A vacuum nozzle must hang from a lifting and turning shaft, and this part is the link between them. Heights run from the nozzle's upper face: the shaft's 3.49 mm shank ends at +8.2, below a stop face at +13.7; an M6 × 0.5 sleeve fills 0 to +7, and an M6 × 0.5 nut from +8.5 to +13.4 has a 12° cone that narrows from 5.5 to 4.93 mm at its top; the nozzle has a 4.5 mm socket to −2.9, a 3.8 mm bore on to −4.55, and a 0.3 mm wire ring, 4.26 mm inside, with its top at −1.5. Both ends seal against 60 kPa of vacuum with O-rings of 0.8 mm cord; the shaft brings 14 N and 28 mN m, the nozzle goes on and off by hand, and 600 are needed a year.

One piece of 303 stainless, turned and then slit, does three jobs.

**Top:** a 3.5 mm collet with a 12° cone. Two crossing slits, 1.6 wide and 5 deep, make four fingers. The hole is 6.15 deep, so 0.65 mm is left under the shank for the 0.8 mm O-ring. The slits end above it, so the seal sits in an unbroken wall.

**Middle:** an M6 × 0.5 thread for both nuts. Between them, two flats 5 mm across take a spanner while the nut is tightened.

**Bottom:** a 4.48 mm spigot. The wire ring opens over a 30° lead-in and drops into a groove, where it catches 0.11 mm a side. The groove's 25° flank draws the nozzle upwards and lets a firm pull release it. Below, a 2.5 mm groove holds the second O-ring, again with 0.65 mm of gap.

A 1.5 mm bore carries the vacuum.

The part in FreeCAD (millimetres):

```python
"""Core."""

import FreeCAD as App
import Part
from FreeCAD import Vector
from math import cos, radians, sin, tan

RELIEF = 1.1  # width of a thread's undercut
LEAD, EDGE = 0.3, 0.15  # lead-in chamfer, edge break
FINE_SEAL_W = 1.1
FACE_GAP = 0.65
SHANK_L = 6.2
RING_T = 0.7
SLIM_D = 7.6
SLIM_AF = 7
WIDE_D = 11
WIDE_AF = 10
HOLDER_THREAD, NECK_AF, NECK_D = 6, 5, 5.5  # M6 x 0.5
COLLET_BORE, COLLET_TIP_D, COLLET_D, COLLET_ANGLE = 3.5, 4.8, 5.4, 12
COLLET_DEPTH = SHANK_L - RING_T + FACE_GAP
COLLET_PLAIN = 3
SLIT_W = 1.6
SLIT_L = 5
CORE_BORE = 1.5
SLIM_SOCKET = 4.5
WIDE_SOCKET = 8.5
SPIGOT_PLAY = 0.02
SPIGOT_L = 2.85
SPIGOT_LEAD = 0.8
SPIGOT_SEAL_ID = 2.5
LIP_D = 3.7
LIP_L = 0.5
FLANK_ANGLE, LEAD_ANGLE = 25, 30  # from the axis: a nozzle goes on and off with some 10 N, and neither way locks when dry
WIRE = 0.3
WIRE_H = {SLIM_SOCKET: WIRE, WIDE_SOCKET: 0.7}  # the wire ring's height, by the nozzle's socket; this core takes the 4.5 mm one
RING_GROOVE_H = {SLIM_SOCKET: 0.5, WIDE_SOCKET: 0.8}
WIRE_SINK = 0.12
WIRE_FREE = 0.05
LATCH = 1.5
TAPER_LATCH = 1.3
WINDOW_W = 0.5
KEY_NUT_H = 2.7
LOCK_NUT_H = 2
TALL_NUT_H = 3.2
SLEEVE_H = 7
NUTS = {"fitted": (SLIM_D, 4.9, 6, SLIM_AF, 4, 0.45, 0.3), "short": (SLIM_D, 5.5, 6, SLIM_AF, 4.5, 0.5, 0),
        "wide": (WIDE_D, 5.5, 4, WIDE_AF, 4.5, 0.5, 0.15), "taper": (SLIM_D, 5.5, 4, SLIM_AF, 4, 0.75, 0.1)}
CORES = {"fitted": (13.7, SLIM_SOCKET, LATCH, SLEEVE_H), "short": (11.1, SLIM_SOCKET, LATCH, KEY_NUT_H + LOCK_NUT_H),
         "wide": (11.15, WIDE_SOCKET, LATCH, KEY_NUT_H + LOCK_NUT_H), "taper": (9.3, SLIM_SOCKET, TAPER_LATCH, TALL_NUT_H)}
NUT_Z = {kind: CORES[kind][0] - NUTS[kind][6] - NUTS[kind][1] for kind in NUTS}
ORIGIN, UP, DOWN = Vector(0, 0, 0), Vector(0, 0, 1), Vector(0, 0, -1)


def half_section(*corners):
    """The half section of a round piece, from its corners as (diameter, z)."""
    points = [Vector(d / 2, 0, z) for d, z in corners]
    return Part.Face(Part.makePolygon(points + points[:1]))


def band(inner, outer, z, width):
    """The half section of a groove or plain ring, from z upward."""
    return half_section((inner, z), (outer, z), (outer, z + width), (inner, z + width))


def hole(at, into, *steps, lead=0):
    """A stepped hole from a face: steps are (diameter, depth); it may have a lead-in."""
    corners, top = [(0, 0), (steps[0][0] + 2 * lead, 0)] if lead else [(0, 0)], lead
    for d, depth in steps:
        corners += [(d, top), (d, depth)]
        top = depth
    cutter = half_section(*corners, (0, top)).revolve(ORIGIN, UP, 360)
    return cutter.transformed(App.Placement(at, App.Rotation(UP, into)).toMatrix())


def flats(count, across, z, height):
    """What the spanner flats take away, from z upward; one of them faces -y."""
    block = Part.makeBox(across / 4, across * 1.2, height, Vector(across / 2, -across * 0.6, z))
    return [block.rotated(ORIGIN, UP, i * 360 / count - 90) for i in range(count)]


def collet_cone(d):
    """How far under the collet's tip its cone is d across."""
    return (d - COLLET_TIP_D) / 2 / tan(radians(COLLET_ANGLE))


def ledge(socket, latch):
    """The height of the nozzle's groove wall that rests on the spring ring."""
    return RING_GROOVE_H[socket] - WINDOW_W - latch


def latch_groove(kind):
    """The spigot's groove for the spring ring, as (diameter, z) from the bead upward; the ring closes on its flank and so draws the nozzle up."""
    _, socket, latch, _ = CORES[kind]
    angle, bead, floor = radians(FLANK_ANGLE), socket - SPIGOT_PLAY, socket - 2 * (WIRE_SINK + WIRE_FREE)
    touch_d = socket - 2 * WIRE_SINK + WIRE * (1 - cos(angle))
    touch_z = ledge(socket, latch) - WIRE_H[socket] + WIRE / 2 * (1 - sin(angle))
    flank = [(d, touch_z + (touch_d - d) / 2 / tan(angle)) for d in (bead, floor)]
    top = flank[1][1] + RING_GROOVE_H[socket]
    return [*flank, (floor, top), (bead, top)]


kind = "fitted"

top, socket, _, stack = CORES[kind]
groove, spigot, lip = latch_groove(kind), socket - SPIGOT_PLAY, -SPIGOT_L - FINE_SEAL_W
shoulder = [(HOLDER_THREAD, 0)] if spigot > HOLDER_THREAD else [(COLLET_D, 0), (HOLDER_THREAD, LEAD)]
part = half_section((CORE_BORE, lip - LIP_L), (LIP_D - 2 * LEAD, lip - LIP_L), (LIP_D, lip - LIP_L + LEAD), (LIP_D, lip), (SPIGOT_SEAL_ID, lip), (SPIGOT_SEAL_ID, -SPIGOT_L),
                    (spigot - 2 * SPIGOT_LEAD * tan(radians(LEAD_ANGLE)), -SPIGOT_L), (spigot, SPIGOT_LEAD - SPIGOT_L), *groove, (spigot, 0), *shoulder,
                    (HOLDER_THREAD, top - COLLET_PLAIN - LEAD), (COLLET_D, top - COLLET_PLAIN),
                    (COLLET_D, top - collet_cone(COLLET_D)), (COLLET_TIP_D, top), (CORE_BORE, top)).revolve(ORIGIN, UP, 360)
part = part.cut(hole(Vector(0, 0, top), DOWN, (COLLET_BORE, COLLET_DEPTH), lead=EDGE))
slit = Part.makeBox(2 * HOLDER_THREAD, SLIT_W, SLIT_L, Vector(-HOLDER_THREAD, -SLIT_W / 2, top - SLIT_L))
part = part.cut(slit.fuse(slit.rotated(ORIGIN, UP, 90)).removeSplitter())
if kind == "wide":
    part = part.cut(band(COLLET_D, spigot, 0, RELIEF).revolve(ORIGIN, UP, 360))
elif kind == "taper":
    part = part.cut(band(NECK_D, SLIM_D, stack, NUT_Z[kind] - stack).revolve(ORIGIN, UP, 360))
else:
    part = part.cut(flats(2, NECK_AF, stack, NUT_Z[kind] - stack))

result = part.removeSplitter()
Part.show(result)
```
